- Cross member inside a mobile robot's welded steel frame. It steadies the inner ends of two pivot sockets and carries a braking resistor.
- Datum: y from the robot's middle, z from the floor.
- Space to fill: between side rails with inner faces at y ±212, from the base plate's top (z 36; plate 6 mm thick) to the underside of a cross beam (z 100).
- Sockets: 34 mm across, axis along y at z 70, reaching inward to y ±182. This part stands in the plane of their axes.
- Load: 4 kN up or down on each pivot pin, taken 35 mm outside the rail's middle.
- Resistor: 100 W, mounted flat against one face by two M4 screws at y 33 and −123, z 68. It needs metal to take its heat.
- Quantity: 500 a year.

A pin loaded outside the rail tries to tilt its socket: 4 kN × 35 mm = 140 N m. The 6 mm rail alone is a thin plate to resist that, so the rib grips each socket's inner end.

It is a 4 mm S235 plate, laser cut and welded in. Each end forks round the socket with a 34.2 mm wide slot, 30 mm deep. The prongs above and below are 13 and 17 mm high, and can be welded along the socket. If the rib took the whole moment, the two ends of that 30 mm grip would carry 140 / 0.03 = 4.7 kN each.

Two 30 mm tenons at y ±60 drop into the base plate and hold the rib upright for welding. They are 5 mm deep, so nothing stands out below.

The resistor's M4 threads are cut straight into the plate and get one diameter of length. The rib, 424 × 64 mm and welded to the frame, carries the heat away.

CAD program (CadQuery, mm):

```python
"""Pivot rib, drawn lying flat: x here is the brief's y, y is its height z from the floor, and the thickness runs from z = 0 to 4."""

import cadquery as cq

BASE_Z = 30
BASE_T = 6
RAIL_Y = 212
TENON_L = 30
TENON_H = 5
TENON_PLAY = 0.2
WALL_TENON_Y = 60
RIB_T = 4
CASTER_H = 100
ROCKER_Y = 232
PIVOT_Z = 70
PIVOT_SOCKET_D = 34
PIVOT_SOCKET_L = 46
BOSS_PROUD = 2
BUSH_FLANGE_T = 2
RESISTOR_AT, RESISTOR_SIZE = (-45, 68), (40, 146, 20)  # y and z on the front rib, which takes its heat
EAR_W = 10
BASE_TOP = BASE_Z + BASE_T
PIVOT_Y = ROCKER_Y - BOSS_PROUD - BUSH_FLANGE_T  # the face of the pivot socket


def wall_blank(half, t):
    tenons = (
        cq.Workplane("XY", origin=(0, BASE_TOP, 0))
        .rarray(2 * WALL_TENON_Y, 1, 2, 1)
        .rect(TENON_L, 2 * TENON_H)
        .extrude(t)
    )
    return (
        cq.Workplane("XY")
        .box(2 * half, CASTER_H - BASE_TOP, t, centered=(True, False, False))
        .translate((0, BASE_TOP, 0))
        .union(tenons)
    )


def pivot_rib_blank(t):
    """Its ends fork round the pivot sockets."""
    sockets = (
        cq.Workplane("XY", origin=(0, PIVOT_Z, 0))
        .rarray(2 * PIVOT_Y, 1, 2, 1)
        .rect(2 * PIVOT_SOCKET_L, PIVOT_SOCKET_D + TENON_PLAY)
        .extrude(t)
    )
    return wall_blank(RAIL_Y, t).cut(sockets)


result = (
    pivot_rib_blank(RIB_T)
    .faces(">Z")
    .workplane(origin=(*RESISTOR_AT, RIB_T))
    .rarray(RESISTOR_SIZE[1] + EAR_W, 1, 2, 1)
    .hole(4)
)
```
